A belt conveyor's two low rails run 140 mm above the floor. They need props between the end legs, close to the air cylinders that push a lifting deck up. Design that prop.

The rail above it is a square tube, 50.8 wide, with its underside at 140. Below is a concrete floor, where our fitters slip shims in to level the conveyor. The conveyor weighs about 300 kg and carries a mat of 60 kg. Assume that an uneven floor leaves only two props carrying, so 1.8 kN each, straight down. There is free space all round. Glue drips and floor washing are normal. Four go into each machine, 160 a year.

This is a short column, and the load hardly tests it. I use a 140 mm length of 88.9 x 50.8 x 3 tube in S235, sawn square, tumbled, welded under the rail and painted. Its section is about 790 mm², so 1.8 kN gives 2.3 MPa in the steel and the same under its edge, which concrete or a steel shim takes easily.

The shape matters more for standing and welding. The 50.8 side lies across the rail and matches its width, so nothing sticks out at the sides. The 88.9 side lies along the rail, which gives a long weld on each side and a steadier foot. The lower end stays open: the shims go under its rim, and a foot plate would only add a piece and a weld.

The model, in OpenSCAD:

```openscad
// Conveyor foot.

$fn = 96;

corner = 1.5;  // a tube's outside corner radius, in walls
hanger = [88.9, 50.8, 3];  // outside width and height, wall thickness
foot_h = 140;

module rounded_rectangle(w, h, r) {
    offset(r = r)
        square([w - 2 * r, h - 2 * r], center = true);
}

// A tube's section about the origin.
module hollow(section) {
    w = section[0];
    h = section[1];
    wall = section[2];
    difference() {
        rounded_rectangle(w, h, corner * wall);
        rounded_rectangle(w - 2 * wall, h - 2 * wall, (corner - 1) * wall);
    }
}

linear_extrude(height = foot_h)
    hollow(hanger);
```
